This part closes the top of a screw jack's gear chamber and sets the end play of the wheel inside. Heights are from the housing's underside.

The housing offers a 48 mm bore up to z 37 and an M50x1.5 thread from z 39.5 to its top face at z 50. That face is also bolted to machines, so only a central boss under 36 mm across may rise above it. A thrust bearing, 42 mm outside, ends at z 40.5 and pushes up with 5 kN. The wheel's 24.94 mm bronze hub turns inside your part up to z 46.

Above the hub you hold a guide bush, 22.04 mm outside and 13 mm long. A 17.9 mm screw slides through it. The screw's 22 mm head lands on your top at z 63, with up to 17.5 kN in an overrun. Fitters must be able to turn the part for adjustment; a brass-tipped M5 set screw in the housing's side then locks its thread at z 43. We need 1,500 a year.

Turning the cover in its thread sets the end play, so no shims are needed. It is turned from 11SMnPb30 bar, with spigot, thread, journal and bush seat cut in one chucking so that they share an axis.

A thread centres poorly, so a 47.94 mm spigot locates the cover in the 48 mm bore. Its 43 mm inside clears the bearing. The 25 mm journal gives the hub 0.06 mm of play.

About 8 mm of full thread carries the load: 5,000 / (π × 50 × 8 / 2) = 8 MPa of shear in the housing. The flange stops at z 49.5, below the mounting face, and only the 29 mm collar rises above it.

A 3 mm lip with a 19 mm hole retains the bush and takes the screw's head: 17,500 / 96.6 mm² = 181 MPa, about 60% of the yield of cold-drawn bar this thick. Two 4 mm holes take a pin spanner.

CAD program (OpenSCAD, mm):

```openscad
// Cover.

$fn = 96;

HEIGHT = 50;
MID = HEIGHT / 2;  // height of the mesh
CHAMBER_D = 48;
EDGE = 0.5;  // usual chamfer
PLAY = 0.06;  // running and slip fits
FACE = 9;

// thrust ball bearing 51105
THRUST_D = 25;
THRUST_OD = 42;
THRUST_H = 11;
THRUST_SEAT = THRUST_OD + 1;  // lets the housing washers centre themselves
RIM_TOP = MID + FACE / 2;
CEILING = RIM_TOP + THRUST_H;

// M50x1.5 and the spigot under it
COVER_M = 50;
COVER_FOOT = 39.5;
SKIRT_FOOT = 33;
SKIRT_D = CHAMBER_D - PLAY;
COVER_LEAD_IN = 1;
COVER_TOP = HEIGHT - 0.5;  // below the mounting face at every setting

// pin spanner holes
SPANNER_D = 4;
SPANNER_R = 19.5;
SPANNER_DEEP = 4;

COLLAR_D = 29;
COLLAR_TOP = 63;
BUSH_OD = 22;
BUSH_L = 13;
LIP_D = 19;
BUSH_TOP = COLLAR_TOP - 3;  // the bush is trapped between this lip and the wheel

thread_end = COVER_M - 2 * COVER_LEAD_IN;
bush_foot = BUSH_TOP - BUSH_L;
eps = 0.01;

// A body of revolution about z, from [diameter, z] corners.
module turned(profile) {
    rotate_extrude()
        polygon([for (p = profile) [p[0] / 2, p[1]]]);
}

module cover() {
    difference() {
        turned([
            [THRUST_SEAT, SKIRT_FOOT],
            [SKIRT_D - 2 * EDGE, SKIRT_FOOT],
            [SKIRT_D, SKIRT_FOOT + EDGE],
            [SKIRT_D, COVER_FOOT],
            [COVER_M, COVER_FOOT + COVER_LEAD_IN],
            [COVER_M, COVER_TOP - COVER_LEAD_IN],
            [thread_end, COVER_TOP],
            [COLLAR_D, COVER_TOP],
            [COLLAR_D, COLLAR_TOP - EDGE],
            [COLLAR_D - 2 * EDGE, COLLAR_TOP],
            [LIP_D, COLLAR_TOP],
            [LIP_D, BUSH_TOP],
            [BUSH_OD, BUSH_TOP],
            [BUSH_OD, bush_foot],
            [THRUST_D, bush_foot],
            [THRUST_D, CEILING],
            [THRUST_SEAT, CEILING]
        ]);
        for (a = [90, 270])
            rotate([0, 0, a])
                translate([SPANNER_R, 0, COVER_TOP - SPANNER_DEEP])
                    cylinder(d = SPANNER_D, h = SPANNER_DEEP + eps);
    }
}

cover();
```
